- Job: sits under the head of a seat belt retractor's mounting bolt, holds the plastic housing's deck down, and must not turn as the bolt is tightened.
- Datum: the bolt's axis and the deck's top face. "Behind" is away from the webbing.
- Bolt: 7/16 in (11.1 mm), hexagon head 15.9 mm across flats.
- Deck: 2.5 mm thick, with a 24.4 mm hole round the bolt. A steel washer, 24 mm across and 2.5 mm thick, fills that hole.
- A slit in the deck runs from 10 to 16.1 mm behind the axis. It is 41 mm wide at first, and 30.6 mm over its last 3.1 mm.
- Steel frame: 3.5 mm thick, directly under the deck. It ends 13.5 mm behind the axis.
- The seat's lug lies against the frame's underside and runs on behind the axis, below the slit. Nothing may touch it before the frame does.
- Load: the bolt's clamp. The belt's pull passes below.
- Visible, outdoors. 50,000 a year.

The clamp has to go through steel, and the plastic only needs holding down. A flat plate does both: it bears on the washer and overlaps the deck's hole. At 30 mm wide it covers 2.8 mm of deck on each side.

To stop it turning I bend its rear edge down through the slit. The lip's inner face stands 13.8 mm behind the axis, 0.3 mm clear of the frame's end, so after a slight turn it meets the slit's side, and then that edge. It reaches 5 mm below the deck's top. The lug's face is at 6 mm, which leaves 1 mm, so the lip never holds the frame off the lug.

Mild steel S235, 2 mm thick, is enough for a plate squeezed between bolt head and washer. It is pierced, trimmed and bent in a progressive die, then painted black. The inside bend radius equals the thickness. The hole is 11.5 mm. The front corners are rounded to 5 mm and the lip's to 2 mm.

CAD program (FreeCAD, mm):

```python
"""Bolt plate."""

import math

import FreeCAD as App
import Part
from FreeCAD import Vector

BOLT_X = 121.5
ANCHOR_D = 11.5
PLATE_X, PLATE_END, PLATE_W, PLATE_T, PLATE_R, PLATE_LIP, PLATE_CORNER = 107, 137.3, 30, 2, 2, 3, 5  # the lip ends 1 mm short of the mounting face

x = PLATE_X - BOLT_X
end = PLATE_END - BOLT_X
bend = end - PLATE_T - PLATE_R
bottom = -PLATE_R - PLATE_LIP
side = PLATE_W / 2


def point(px, pz):
    return Vector(px, -side, pz)


def bend_middle(radius):
    offset = radius * math.sqrt(0.5)
    return point(bend + offset, -PLATE_R + offset)


profile = Part.Wire([
    Part.LineSegment(point(x, 0), point(bend, 0)).toShape(),
    Part.Arc(point(bend, 0), bend_middle(PLATE_R), point(end - PLATE_T, -PLATE_R)).toShape(),
    Part.LineSegment(point(end - PLATE_T, -PLATE_R), point(end - PLATE_T, bottom)).toShape(),
    Part.LineSegment(point(end - PLATE_T, bottom), point(end, bottom)).toShape(),
    Part.LineSegment(point(end, bottom), point(end, -PLATE_R)).toShape(),
    Part.Arc(point(end, -PLATE_R), bend_middle(PLATE_R + PLATE_T), point(bend, PLATE_T)).toShape(),
    Part.LineSegment(point(bend, PLATE_T), point(x, PLATE_T)).toShape(),
    Part.LineSegment(point(x, PLATE_T), point(x, 0)).toShape(),
])
plate = Part.Face(profile).extrude(Vector(0, PLATE_W, 0))

corners = [e for e in plate.Edges
           if e.CenterOfMass.x < x + 0.01 and abs(e.CenterOfMass.y) > side - 0.01]
plate = plate.makeFillet(PLATE_CORNER, corners)

lip_corners = [e for e in plate.Edges
               if e.CenterOfMass.z < bottom + 0.01 and abs(e.CenterOfMass.y) > side - 0.01]
plate = plate.makeFillet(PLATE_T, lip_corners)

plate = plate.cut(Part.makeCylinder(ANCHOR_D / 2, PLATE_T + 2, Vector(0, 0, -1)))

result = plate
Part.show(result)
```
